A delivery robot has a small camera at the front of its waist, between two cargo doors. Design the window that covers it.

- Datum: the camera's axis, at the body's front surface.
- Camera: 14 mm round, 22 mm long. Its tail plugs into a rubber bushing in a sheet-metal tab 14.5 mm behind the surface.
- Body: an 18.6 mm hole on the axis, crossed by the seam of two shells. A screw with a 9 mm washer sits 20 mm to each side; the heads end 1.1 mm below the surface. They sit in the lights' groove, which runs on across the front, 4 mm deep and 10.6 mm high at its floor. Seam and screws should be hidden, yet reachable for service.
- Light bands, 22 mm high, end 42.2 mm to each side.
- The doors leave a strip 35 mm high and move forward past it.
- The camera should not catch the eye.
- 1,000 a year.

The camera can hold the window, since its tail already plugs into a bushing. I mould a plate with a tube on its back, 18 mm outside and 12 mm long, and glue the camera into the tube's 14 mm bore. Window and camera then push in as one, and pull out again to free the two shell screws.

Smoked polycarbonate lets the camera see while hiding it, the seam and the screw heads. The plate is 3 mm thick and 84 mm wide, which fills the space between the light bands with 0.2 mm at each end. Its arched edges rise to 33 mm, so the doors pass with about 1 mm to spare while the plate is level. The rubber's grip on the round camera is too little to keep it so, and a turn of about 9° would put it in a door's way. Its back therefore has an upright rib 32 mm to each side of the axis, 10 mm high, 1.5 mm thick and 4 mm deep; in the lights' groove, the two hold the turn to about 1°.

Its back stands 0.2 mm off the body and 1.3 mm off the screw heads. The edge is bevelled by 1.5 mm, and a raised ring 0.6 mm high frames the lens. The mould parts at the plate's back; the gate is on the tube's end, out of sight.

The part in CadQuery (millimetres):

```python
"""Oval window. It plugs into the tab's rubber bushing by its camera, and covers the shells' two front screws.

The origin is on the camera's axis at the plate's back, 0.2 mm in front of the body's surface; +z points forward and +y up.
"""

import math
import cadquery as cq

DRAFT = math.tan(math.radians(1))
BAND_H = 22
OVAL_W = 84
OVAL_H = 33
OVAL_T = 3
EYE_D = 20
CAMERA_D = 14
CAMERA_TUBE_D = 18
OVAL_TUBE = 12
RIB_X = 32
RIB_H = 10
RIB_T = 1.5
RIB_DEEP = 4


def turned(points):
    return cq.Workplane("XZ").polyline(points).close().revolve(360, (0, 0, 0), (0, 1, 0))


half, end, crown = OVAL_W / 2, BAND_H / 2 - 3, OVAL_H / 2
window = cq.Workplane("XY")
for rise, inset in ((0, 0), (OVAL_T, 1.5)):
    window = (
        window.workplane(offset=rise)
        .moveTo(inset - half, end - inset)
        .threePointArc((0, crown - inset), (half - inset, end - inset))
        .lineTo(half - inset, inset - end)
        .threePointArc((0, inset - crown), (inset - half, inset - end))
        .close()
    )
window = window.loft(ruled=True)

ring = turned([(EYE_D / 2 - 2, OVAL_T), (EYE_D / 2, OVAL_T), (EYE_D / 2 - 0.6, OVAL_T + 0.6), (EYE_D / 2 - 1.4, OVAL_T + 0.6)])  # ring round the lens
bore_r = (CAMERA_D + 0.06) / 2
tube = turned([
    (bore_r, 0),
    (CAMERA_TUBE_D / 2, 0),
    (CAMERA_TUBE_D / 2 - DRAFT * OVAL_TUBE, -OVAL_TUBE),
    (bore_r + DRAFT / 2 * OVAL_TUBE, -OVAL_TUBE),
])
window = window.union(ring).union(tube)

for x in (-RIB_X, RIB_X):  # upright ribs, which keep the window level in the lights' groove
    rib = (
        cq.Workplane("XY", origin=(x, 0, 0))
        .rect(RIB_T, RIB_H)
        .workplane(offset=-RIB_DEEP)
        .rect(RIB_T - 2 * DRAFT * RIB_DEEP, RIB_H - 2 * DRAFT * RIB_DEEP)
        .loft(ruled=True)
    )
    window = window.union(rib)

result = window
```
